Design the blade that carries the pivot of a pair of scissors. Take the pivot axis as datum, x toward the tips, and z = 0 on the face that meets the other blade; this blade lies below it. A pivot nut must be kept from turning in it: the nut's end is 5.9 mm across its round sides, 4.7 mm across two flats that face along x, and reaches 1.5 mm into the blade. A disc spring 10 mm across pushes on the outer face with about 90 N. The other blade's edge runs from (12, 7.1) through (52, 4.6) to tips at x = 93, and both must press where they cross. A plastic handle is moulded round the rear; its neck is about 12 mm wide at x = -24, 20 mm at x = -45 and 7 to 8 mm thick, too thick to mould solid. Its finger loop, centred at (-81, -8), has a soft lining that begins at about (-50, -12). The hand loads the loop with 150 N. Yearly need: 500,000, for damp kitchens.

The hole does the special work here. It is 6 mm round, cut by two flats 4.8 mm apart, so the nut slips in with 0.1 mm of play and can't spin. The round ends lie across the blade, in line with the cutting force. The blade is 1.8 mm thick, so the nut's 1.5 mm stops short of the spring.

420 stainless steel, blanked, hardened and ground flat, suits the damp and holds an edge. The inner face is then hollowed 0.15 mm deep in one arc, from x = -12 to the tip, so that the blades press at their crossing point. The lower side has a 16 degree bevel and a 60 degree edge.

The rear widens into two prongs that take up the neck's thick plastic. Two 3 mm holes lock the handle on. The waist, about 7.3 mm wide, sees 150 x 58/16 = 540 MPa.

CAD program (CadQuery, mm):

```python
"""Finger blade."""

from math import radians, sin, tan
import cadquery as cq

BLADE_T = 1.8  # ground from 2.2 mm strip
RIDE, BOW = -12, 0.15  # once hard, each inner face is ground so deep in one arc, from its ride behind the pivot to its tip
TIP = 93
FINGER_BLADE = [(52, -5.25, 1600), (TIP, -1.25, 1), (TIP, 1.3, 1), (85, 6.4, 2), (-8, 7.7, 3)]
FINGER_TANG = [(-22.5, -2, 5), (-56, 1.4, 1.5), (-47, -5, 8), (-49.8, -18.6, 1.5), (-37.5, -9.9, 15)]
TANG_HOLE = 3  # the handle's plastic keys through two in each tang
FINGER_KEYS = [(-32, -5.3), (-40.5, -5.5)]
EDGE = [(12, 7.1), (52, 4.6), (TIP + 3, 0.7)]  # the thumb blade's cutting edge, an arc; the finger blade's is its mirror
EDGE_ANGLE = 60
BEVEL_ANGLE, BEVEL_LAND = 16, 0.5  # the broad bevel, and the thickness that it leaves at the edge
BEVEL_START = 0.06  # share of the edge in which the bevel runs out
WHEEL_OUT = 4  # the grinding wheel's path lies so far outside the edge
PIVOT_HOLE = 6
FLATS = 4.8


def outline(corners):
    """A closed outline through corners (x, y, radius)."""
    arcs = []
    for before, (x, y, r), after in zip(corners[-1:] + corners[:-1], corners, corners[1:] + corners[:1]):
        corner = cq.Vector(x, y)
        u = (cq.Vector(*before[:2]) - corner).normalized()
        v = (cq.Vector(*after[:2]) - corner).normalized()
        half = u.getAngle(v) / 2
        points = (
            corner + u * (r / tan(half)),
            corner + (u + v).normalized() * (r / sin(half) - r),
            corner + v * (r / tan(half)),
        )
        arcs.append([(p.x, p.y) for p in points])
    line = cq.Workplane("XY").moveTo(*arcs[-1][2])
    for start, middle, end in arcs:
        line = line.lineTo(*start).threePointArc(middle, end)
    return line.close()


def keyed(diameter, flats):
    """A round pin with two flats, as deep as the blade; its round ends lie across the blade."""
    return (
        cq.Workplane("XY").circle(diameter / 2).extrude(-BLADE_T)
        .intersect(cq.Workplane("XY").rect(flats, 2 * diameter).extrude(-BLADE_T))
    )


def wheel(angle, land, start):
    """What a wheel grinds off along the edge: a slope that leaves that land at the edge and runs out in a curve."""
    edge = cq.Edge.makeThreePointArc(*(cq.Vector(*p) for p in EDGE))
    middle = (start + 1) / 2

    def at(t, out, along=0):
        """The point so far outside the edge, and so far along its tangent, at a share t of its length."""
        tangent = edge.tangentAt(t)
        p = edge.positionAt(t) + cq.Vector(-tangent.y, tangent.x) * out + tangent * along
        return p.x, p.y

    sections = []
    for z in (-0.1, BLADE_T + 0.1):
        r = WHEEL_OUT + (z - land) / tan(radians(angle))
        near, far = WHEEL_OUT - r, WHEEL_OUT + r
        sections.append(
            cq.Workplane("XY", origin=(0, 0, z))
            .moveTo(*at(start, near))
            .threePointArc(at(middle, near), at(1, near))
            .threePointArc(at(1, WHEEL_OUT, r), at(1, far))
            .threePointArc(at(middle, far), at(start, far))
            .threePointArc(at(start, WHEEL_OUT, -r), at(start, near))
            .close()
            .val()
        )
    return cq.Workplane(obj=cq.Solid.makeLoft(sections, True))


def bow():
    """What is ground out of the inner face."""
    return (
        cq.Workplane("XZ")
        .moveTo(RIDE, 0)
        .threePointArc(((RIDE + TIP) / 2, BOW), (TIP, 0))
        .close()
        .extrude(10, both=True)
    )


def blade(corners, keys):
    """A blade with its tang, behind, without its pivot hole."""
    # The disc spring draws the two bows together at the pivot, which springs each blade by 0.5 at its tip, so the edges press
    # wherever they cross. The blades are drawn unsprung, touching at rides and tips
    part = outline(corners).pushPoints(keys).circle(TANG_HOLE / 2).extrude(-BLADE_T)
    for cut in (wheel(BEVEL_ANGLE, BEVEL_LAND, BEVEL_START), wheel(EDGE_ANGLE, 0, 0), bow()):
        part = part.cut(cut.rotate((0, 0, 0), (1, 0, 0), 180))
    return part


def make_finger_blade():
    return blade(FINGER_BLADE + FINGER_TANG, FINGER_KEYS).cut(keyed(PIVOT_HOLE, FLATS))


result = make_finger_blade()
```
